A quadcopter's control antenna hangs behind its tail, and this part holds it.
- Datum: midway between the two tail screws, on the belly plate's underside; y forward, z up.
- Screws: M3 x 12 from below at x = ±13.5, through the 2 mm plate into standoffs; they need 5 mm or more of thread.
- Antenna: a T. Its crossbar lies along x at y = -30, z = -3.5. The rods are 1.5 thick, with a body 22 wide and 5 thick in the middle.
- Its stem, 3.5 thick and 19 long, points forward to the lead.
- Hirers break antennas, so it must come out without tools.
- Ground is 29 below the plate; keep 15 free.
- One per aircraft, 300 a year.

The rods must snap in and out, so the holder needs springy jaws. Printed PA12 bends far enough and needs no tool at 300 a year.

Two arms at x = ±14.5, 5.5 wide and 7 thick, reach back past the rods. Their inner faces leave 0.75 on each side of the antenna's body. Each arm ends in a jaw: a 2 mm mouth narrows to 0.9, then opens to a 1.6 seat. The 1.5 rod spreads each lip by 0.3. A slit 9 deep in front of the seat makes the lips long enough that this strains them only about 1.2%.

Between the arms a spine with a 4 mm bore takes the stem, so the T can't roll or swing, and a crossbar joins the three. Screw heads sit in counterbores 3 deep. That leaves 4 mm of nylon under them and 6 mm of screw in the standoff.

The model, in build123d:

```python
"""Dipole holder. About the middle between the tail standoffs, under the belly plate."""

from build123d import *

PRINTED_PLAY = 0.5
PRINTED_M3_HOLE = 3 + PRINTED_PLAY
TUBE_Z = 35
LOWER_T = 4
DECK_T = 2
LOWER_Z = TUBE_Z - LOWER_T
BELLY_Z = LOWER_Z - DECK_T
TAIL_POST_X = 13.5
TAIL_POST_Y = -171
HOLDER_EAR_D = 8
DIPOLE_Y = -201
DIPOLE_Z = 25.5
DIPOLE_D = 1.5
TEE_STEM_D = 3.5
FORK_T, FORK_W, FORK_X, FORK_L, FORK_BAR_FROM, FORK_BAR_TO, FORK_BORE_DEPTH = 7, 5.5, 14.5, 36, 9, 16, 3
FORK_BAR_T, SPINE_W, SPINE_TO = 3, 7, 26.5
JAW_GAP, JAW_MOUTH, JAW_LAND, JAW_SLIT = 0.9, 2, 1.5, 9

rod_y, rod_z = DIPOLE_Y - TAIL_POST_Y, DIPOLE_Z - BELLY_Z
with BuildPart() as holder:
    with BuildSketch():
        with GridLocations(2 * TAIL_POST_X, 0, 2, 1):
            Circle(HOLDER_EAR_D / 2 + 0.5)
        with GridLocations(2 * FORK_X, 0, 2, 1):
            Rectangle(FORK_W, FORK_L, align=(Align.CENTER, Align.MAX))
        with Locations((0, -FORK_BAR_FROM)):
            Rectangle(SPINE_W, SPINE_TO - FORK_BAR_FROM, align=(Align.CENTER, Align.MAX))
    extrude(amount=-FORK_T)
    with Locations((0, -FORK_BAR_FROM)):
        Box(2 * FORK_X, FORK_BAR_TO - FORK_BAR_FROM, FORK_BAR_T, align=(Align.CENTER, Align.MAX, Align.MAX))
    chamfer(holder.edges().filter_by(Axis.X).group_by(Axis.Y)[0], 0.6)
    with Locations(*[Location((s * TAIL_POST_X, 0, -FORK_T), (180, 0, 0)) for s in (1, -1)]):
        CounterBoreHole(PRINTED_M3_HOLE / 2, 3.2, FORK_BORE_DEPTH)
    with BuildSketch(Plane.YZ.offset(SPINE_W), Plane.YZ.offset(-2 * FORK_X - SPINE_W)):  # the rods snap in from behind, between jaws that spring
        with Locations((rod_y, rod_z)):
            Circle(DIPOLE_D / 2 + 0.05)
        jaw = [(rod_y + JAW_SLIT, JAW_GAP / 2), (rod_y - JAW_LAND, JAW_GAP / 2), (-FORK_L, JAW_MOUTH / 2)]
        Polygon(*[(y, rod_z + z) for y, z in jaw], *[(y, rod_z - z) for y, z in reversed(jaw)], align=None)
    extrude(amount=2 * FORK_X, mode=Mode.SUBTRACT)
    with Locations((0, -FORK_BAR_FROM, rod_z)):
        Cylinder((TEE_STEM_D + PRINTED_PLAY) / 2, 2 * SPINE_TO, rotation=(90, 0, 0), mode=Mode.SUBTRACT)

result = holder.part
```
